When the wearer of a prosthetic hand pulls a wire rope, this arm turns the grip mechanism. Positions are (x, y) in mm from the hub's axis, in the arm's plane.

- Hub: 8 mm seat at (0, 0), pressed.
- A 4 mm rivet at (20.3, -2.5) passes the torque on to a lever lying 2 mm beside the arm.
- A spring post with a 3 mm shank is riveted at (6.9, 9.8).
- The rope's eye hangs on a 3 mm pin at (20.8, -15.8), on the side away from that lever. The rope pulls with up to 200 N: along -y with the hand shut, and about 62 degrees from there towards -x with it open. It leans out of the arm's plane, away from the lever, by about 11 degrees shut and 7 open. Its eye must not be twisted.
- The rope's middle runs 0.85 mm beside the face that its eye lies on.
- Wet and sweaty surroundings; 300 a year.

The eye stays straight only if its pin stands square to the rope. So the end of the arm is a lug, bent 12 degrees the way the rope leans, about a line along x. As the hand opens, the rope crosses that line aslant and leans less, so the pin stays within 2 degrees of square throughout. Hard 301 strip, 2 mm thick, is laser-cut and bent once. The inside radius is 8 mm, four thicknesses, because strip this hard dislikes a tight bend. All holes are reamed to size after bending. A reamer follows the hole that the laser cut, so a bend 1 degree out still shifts the pin by 0.1 mm, which the rope takes up.

The lug is 9.5 mm wide at the bend. With the pin 6.8 mm beyond it, 200 N straight across gives 45 MPa. Running 1.85 mm beside the strip's middle, the rope adds 58 MPa, and tension about 11 MPa. That is some 115 MPa. Beside the pin's hole 3.4 mm of width is left, where offset and tension give about 190 MPa of the 1,100 at which the strip yields.

The inside of the elbow is a 5.5 mm curve, so there is no sharp corner for a crack to start from.

CAD program (FreeCAD, mm):

```python
"""Cable arm. Sits on the hub, riveted to the ratchet lever, and carries the cable's pin on its lug."""

import math
import FreeCAD as App
import Part
from FreeCAD import Vector

LEVER_T = 2
LUG_WAY, LUG_ANGLE, LUG_R, LUG_K, LUG_FROM, LUG_INNER, CABLE_X, LUG_L, TIE_FROM = -70, 12, 8, 0.5, 9, 14.5, 20.8, 5, 2.5
ARM_THROAT_R = 5.5
LUG_HEEL_R = 4
ARM_BACK_R = 30
POST_R = 12
POST_ANGLE = 75
LEVER_HUB_R = 6
SMALL_EYE_R = 3.2
HUB_D = 8
PIN_D = 3
RIVET_D = 4
EYE_R = 3.7
SINK = 0.5  # depth of the countersink that a rivet is spread into


def polar(r, angle):
    return Vector(r * math.cos(math.radians(angle)), r * math.sin(math.radians(angle)), 0)


def bearing(v):
    return math.degrees(math.atan2(v.y, v.x))


def reach(pivot, r, pin, length, side):
    """The end of a crank of radius r that a link of that length joins to the pin."""
    way = pin - pivot
    return pivot + polar(r, bearing(way) + side * math.degrees(math.acos((r * r + way.Length**2 - length**2) / (2 * r * way.Length))))


ARM_TURN, LUG_AXIS = LUG_WAY + 90, Vector(0, -LUG_FROM, LEVER_T + LUG_R)
LUG_ALLOWANCE, ARM_TIE = math.radians(LUG_ANGLE) * (LUG_R + LUG_K * LEVER_T), Vector(CABLE_X + SMALL_EYE_R - EYE_R, -TIE_FROM, 0)
LUG = App.Placement(LUG_AXIS, App.Rotation(Vector(1, 0, 0), -LUG_ANGLE)) * App.Placement(Vector(0, 0, -LUG_AXIS.z), App.Rotation())  # the lug's own plane, from the end of the bend


def belt(*circles):
    """The face inside a belt laid anticlockwise round circles (centre, radius); it passes those of negative radius on the other side."""
    runs = []
    for (a, ra), (b, rb) in zip(circles, circles[1:] + circles[:1]):
        out = bearing(b - a) - math.degrees(math.acos((ra - rb) / (b - a).Length))
        runs.append((a + polar(ra, out), b + polar(rb, out), out))
    edges = []
    for (p, q, start), (r, _, end), (centre, radius) in zip(runs, runs[1:] + runs[:1], circles[1:] + circles[:1]):
        edges.append(Part.LineSegment(p, q).toShape())
        if (r - q).Length > 1e-6:
            turn = (end - start) % 360 if radius > 0 else -((start - end) % 360)
            edges.append(Part.Arc(q, centre + polar(radius, start + turn / 2), r).toShape())
    return Part.Face(Part.Wire(edges))


def hollow(a, b, r, spare=0.4):
    """The circle that hollows a belt between two of its circles; the larger its radius, the shallower."""
    (p, ra), (q, rb) = a, b
    return reach(p, ra + r + spare, q, rb + r + spare, -1), -r


def holes(bores):
    return [Part.Face(Part.Wire(Part.makeCircle(d / 2, centre))) for centre, d in bores]


def sink(centre, d, z, way):
    """The countersink that a rivet's end is spread into, in the face at z that looks that way."""
    return Part.makeCone(d / 2 + SINK, d / 2, SINK, Vector(centre.x, centre.y, z), Vector(0, 0, -way))


ARM_POST = polar(POST_R, POST_ANGLE - ARM_TURN)
ARM_BORES, ARM_RIVET = [(Vector(0, 0, 0), HUB_D), (ARM_TIE, RIVET_D)], (ARM_POST, PIN_D, 0, -1)
ARM_EYE = Vector(CABLE_X, -LUG_FROM - LUG_ALLOWANCE - LUG_L, 0), PIN_D  # in the flat


def arm_outline():
    """The cable arm in the flat, without a corner anywhere; its edges cross the bend, which runs along x, squarely."""
    throat, heel = (Vector(LUG_INNER - ARM_THROAT_R, -LUG_FROM, 0), -ARM_THROAT_R), (Vector(LUG_INNER + LUG_HEEL_R, -LUG_FROM - LUG_ALLOWANCE, 0), LUG_HEEL_R)
    hub, post, tie = (Vector(0, 0, 0), LEVER_HUB_R), (ARM_POST, SMALL_EYE_R), (ARM_TIE, EYE_R)
    outline = belt(hub, throat, heel, (ARM_EYE[0], SMALL_EYE_R), tie, hollow(tie, post, ARM_BACK_R), post)
    return outline.cut(holes([*ARM_BORES, ARM_RIVET[:2], ARM_EYE])).Faces[0]


flat, lug_from = arm_outline().extrude(Vector(0, 0, LEVER_T)), LUG_FROM + LUG_ALLOWANCE
base = flat.common(Part.makeBox(100, 50, LEVER_T + 2, Vector(-50, -LUG_FROM, -1)))
lug = flat.common(Part.makeBox(100, 50, LEVER_T + 2, Vector(-50, -lug_from - 50, -1)))

bend = min(base.Faces, key=lambda f: f.CenterOfMass.y).revolve(LUG_AXIS, Vector(-1, 0, 0), LUG_ANGLE)
lug = lug.translated(Vector(0, lug_from, 0)).transformed(LUG.toMatrix())
arm = base.multiFuse([bend, lug]).removeSplitter()
arm = arm.cut(sink(*ARM_RIVET))

result = arm
Part.show(result)
```
